The rear corners of a factory vehicle's deck need a soft edge that senses contact. We use 120 corners a year, and no mould will be made for them.

The deck's rim turns the corner through 90° at 50 mm outside radius. Straight soft edging meets the corner piece at both ends: 35 mm deep, 65 mm high, outer edges rounded at 10 mm. A rubber switch strip, 16 mm high and 4 mm thick, runs round the rim at mid-height and passes behind your piece without a break. It closes at 3 N.

The vehicle backs up at 0.1 m/s at most, and rolls on for 13 mm after the strip has closed. People's legs may be in the way. The piece is stuck to the rim.

Bending the straight profile round the corner is the obvious way, but with 35 mm of depth on a 50 mm radius its outer face would have to stretch by about a quarter. So the corner is routed to shape from a slab of skinned foam, rounded from both sides; this needs no mould. The router takes the skin off the outer face and its rounded edges, so these are then brushed with a thin coat of flexible polyurethane.

The section repeats its neighbours, 35 × 65 mm with 10 mm edges, so the joints run flush. It sweeps 90° about the rim's centre, from 50 to 85 mm radius.

A groove in the inner face, 22 mm high and 5 mm deep, houses the strip. The foam meets the strip after 1 mm of travel, so a light push closes it, while the foam above and below the groove is glued to the rim.

In front of the groove 30 mm of foam remains. The 13 mm of run-on squeezes it by less than half, so a leg still meets something soft when the vehicle stops.

CAD program (CadQuery, mm):

```python
"""Corner edging."""

import cadquery as cq

STRIP = (16, 4)
DECK_R = 50
EDGING = (35, 65)
EDGING_EDGE = 10

CHAMBER = (STRIP[1] + 1, 22)  # holds the switch strip, which the foam meets after 1

edging = (
    cq.Workplane("XZ")
    .moveTo(DECK_R, -EDGING[1] / 2)
    .lineTo(DECK_R + EDGING[0] - EDGING_EDGE, -EDGING[1] / 2)
    .tangentArcPoint((EDGING_EDGE, EDGING_EDGE))
    .lineTo(DECK_R + EDGING[0], EDGING[1] / 2 - EDGING_EDGE)
    .tangentArcPoint((-EDGING_EDGE, EDGING_EDGE))
    .lineTo(DECK_R, EDGING[1] / 2)
    .close()
    .revolve(90, (0, 0, 0), (0, 1, 0))
)
chamber = cq.Workplane("XY").circle(DECK_R + CHAMBER[0]).extrude(CHAMBER[1] / 2, both=True)

result = edging.cut(chamber)
```
